- Lets an operator read a valve's angle from 0 to 90 degrees in steps of 15, with the power off.
- Datum: shaft axis. A pointer, black, swings from 45 degrees left of upright (valve shut, 0) to 45 right (open, 90); its tip runs at radius 48.3, and it turns 2.5 in front of the scale's mounting surface.
- Mounting: two M3 threads at ±45, 38 above the axis, in a 3 mm plate.
- A cover hides everything lower than 30 above the axis. It lifts off past the scale through an opening 101.6 wide, whose edge passes 2.8 in front of the mounting surface.
- The marks must survive wiping with alcohol.
- Yearly need: 200.

Marks that survive alcohol are cut, not printed. Seven ticks, 0.3 mm wide and 0.3 deep, are engraved at 15 degree steps about the shaft's axis. With ticks alone both ends look alike, and an operator who doesn't know which end is shut can take an open valve for a shut one. So a 0 is engraved at the left end and a 90 at the right, 4 mm high, in straight strokes as wide and deep as the ticks. They are centred 42 to either side and 46 above the axis, where they clear ticks and screws. The ticks run from radius 50 to 56, so the tip stops 1.7 mm short of them. At that radius 0.3 mm is about a third of a degree, far finer than the step.

The plate is 2 mm 5052 aluminium, laser cut and clear anodised, bright behind a black pointer. It leaves 0.5 mm for the pointer to turn. It measures 100 × 30 mm, from 33 to 63 above the axis, which holds the outer ticks, 35 up at their lower ends, and keeps the whole plate above the 30 that the cover hides.

The screws are countersunk. The cover's edge passes only 0.8 mm in front of the face, and raised heads would catch it.

CAD program (FreeCAD, mm):

```python
"""Scale."""

import FreeCAD as App
import Part
from FreeCAD import Vector

SUNK_D = 6.3
COVER_HOLE = 3.6
TRAVEL = 90
SCALE_W, SCALE_H, SCALE_T, SCALE_R, SCALE_Z = 100, 30, 2, 3, 33
SCALE_SCREWS = [(-45, 38), (45, 38)]
TICK_IN, TICK_OUT, TICK_W, TICK_DEEP, TICK_STEP = 50, 56, 0.3, 0.3, 15
TICKS = range(-TRAVEL // 2, TRAVEL // 2 + 1, TICK_STEP)
FIGURE_W, FIGURE_H, FIGURE_STEP, FIGURE_Y, FIGURE_Z = 2.4, 4, 3.2, 42, 46  # 0 at the left end, 90 at the right

plate = Part.makeBox(SCALE_W, SCALE_H, SCALE_T, Vector(-SCALE_W / 2, SCALE_Z, 0))
corners = [e for e in plate.Edges if e.BoundBox.ZLength > SCALE_T / 2]
plate = plate.makeFillet(SCALE_R, corners)

sink = (SUNK_D - COVER_HOLE) / 2  # 90 degree countersink
for y, z in SCALE_SCREWS:
    plate = plate.cut(Part.makeCylinder(COVER_HOLE / 2, SCALE_T, Vector(y, z, 0)))
    plate = plate.cut(Part.makeCone(COVER_HOLE / 2, SUNK_D / 2, sink, Vector(y, z, SCALE_T - sink)))

tick = Part.makeBox(TICK_W, TICK_OUT - TICK_IN, TICK_DEEP, Vector(-TICK_W / 2, TICK_IN, SCALE_T - TICK_DEEP))
for a in TICKS:
    plate = plate.cut(tick.rotated(Vector(0, 0, 0), Vector(0, 0, 1), a))

# Figures in strokes as wide and deep as a tick: a block less its openings
floor = SCALE_T - TICK_DEEP
inside, eye = FIGURE_W - 2 * TICK_W, (FIGURE_H - 3 * TICK_W) / 2
block = Part.makeBox(FIGURE_W, FIGURE_H, TICK_DEEP, Vector(0, 0, floor))
zero = block.cut(Part.makeBox(inside, FIGURE_H - 2 * TICK_W, TICK_DEEP, Vector(TICK_W, TICK_W, floor)))
nine = block.cut(Part.makeBox(inside, eye, TICK_DEEP, Vector(TICK_W, FIGURE_H - TICK_W - eye, floor)))
nine = nine.cut(Part.makeBox(FIGURE_W - TICK_W, eye, TICK_DEEP, Vector(0, TICK_W, floor)))  # open to the left
for figure, y in (zero, -FIGURE_Y), (nine, FIGURE_Y - FIGURE_STEP / 2), (zero, FIGURE_Y + FIGURE_STEP / 2):
    plate = plate.cut(figure.translated(Vector(y - FIGURE_W / 2, FIGURE_Z - FIGURE_H / 2, 0)))

result = plate
Part.show(result)
```
